We need a mount for the front satellite antenna of a road robot. The antenna is 152 mm across and weighs 0.4 kg. It stands on a stud with a 28 mm collar, which is fixed from below by one M6 screw.

Measured from the antenna's axis at deck level, M5 threads lie under the deck at x -31 and 15, y ±59, and the deck ends at x 28. The stud's seat should be about 40 mm above the deck, so that a key reaches the screw from the side and the antenna's lead can loop underneath. Road shocks reach 5 g, some 22 N with the stud. The mount must not creep or twist, because the robot takes its heading from this point. It stands in rain and sun.

A light antenna on a short stand needs a stiff, repeatable seat more than strength. I chose a top hat of 2 mm S235, laser cut, bent and powder coated. It is 68 mm long and 39 high, with legs at y ±46 and feet out to ±70. Both ends are open, so a key reaches the M6 screw and the lead has its room.

With 22 N in the middle of the 92 mm top, the moment is 22 x 92 / 4 = 0.5 N m. Across the 61 mm of sheet left beside the hole that is about 12 MPa, far below yield. Four screws at the feet, 118 mm apart across the robot, resist twisting. The stud's hole is 6.6 and lies 8 mm ahead of the bracket's middle, because the deck's front edge limits how far forward the feet can go. The feet's corners are rounded to 4 mm.

CAD program (FreeCAD, mm):

```python
"""Antenna bracket. x runs forward from the robot's axle, so the antenna's axis is at x = 548; z = 0 is the deck's top."""

import FreeCAD as App
import Part
from FreeCAD import Vector

SHEET, BEND_R = 2, 2
CLEAR = {3: 3.4, 4: 4.5, 5: 5.5, 6: 6.6, 8: 9}
DECK_Z = 316
FRONT_ANTENNA_X = 548
BRACKET_X, BRACKET_Y, BRACKET_FOOT, BRACKET_TOP = (506, 574), 46, 70, 355
BRACKET_SCREWS = [(x, s * 59) for x in (517, 563) for s in (1, -1)]


def holes(shape, d, spots, z=0, depth=SHEET):
    return shape.cut([Part.makeCylinder(d / 2, depth, Vector(x, y, z)) for x, y in spots])


def formed(x, outline, length):
    """Sheet with parallel bends, from the outline of its section: y, z and radius of each corner."""
    points = [Vector(x, y, z) for y, z, r in outline]
    edges = []
    last = points[0]
    for i in range(1, len(points)):
        corner, r = points[i], outline[i][2]
        if r:
            following = points[(i + 1) % len(points)]
            start = corner + (points[i - 1] - corner).normalize() * r
            end = corner + (following - corner).normalize() * r
            centre = start + end - corner
            middle = centre + (corner - centre).normalize() * r
            edges.append(Part.LineSegment(last, start).toShape())
            edges.append(Part.Arc(start, middle, end).toShape())
            last = end
        else:
            edges.append(Part.LineSegment(last, corner).toShape())
            last = corner
    edges.append(Part.LineSegment(last, points[0]).toShape())
    return Part.Face(Part.Wire(edges)).extrude(Vector(length, 0, 0))


def hat(foot, half, high, t=SHEET, r=BEND_R):
    """Outline of a top-hat section, from its outside sizes."""
    return [
        (-foot, 0, 0), (t - half, 0, r + t), (t - half, high - t, r),
        (half - t, high - t, r), (half - t, 0, r + t), (foot, 0, 0),
        (foot, t, 0), (half, t, r), (half, high, r + t),
        (-half, high, r + t), (-half, t, r), (-foot, t, 0),
    ]


high = BRACKET_TOP - DECK_Z
bracket = formed(BRACKET_X[0], hat(BRACKET_FOOT, BRACKET_Y, high), BRACKET_X[1] - BRACKET_X[0])
corners = [
    e for e in bracket.Edges
    if abs(e.CenterOfMass.y) > BRACKET_FOOT - 1 and abs(e.tangentAt(e.FirstParameter).z) > 0.99
]
bracket = bracket.makeFillet(4, corners)
bracket = holes(bracket, CLEAR[5], BRACKET_SCREWS)
bracket = holes(bracket, CLEAR[6], [(FRONT_ANTENNA_X, 0)], high - SHEET)

result = bracket
Part.show(result)
```
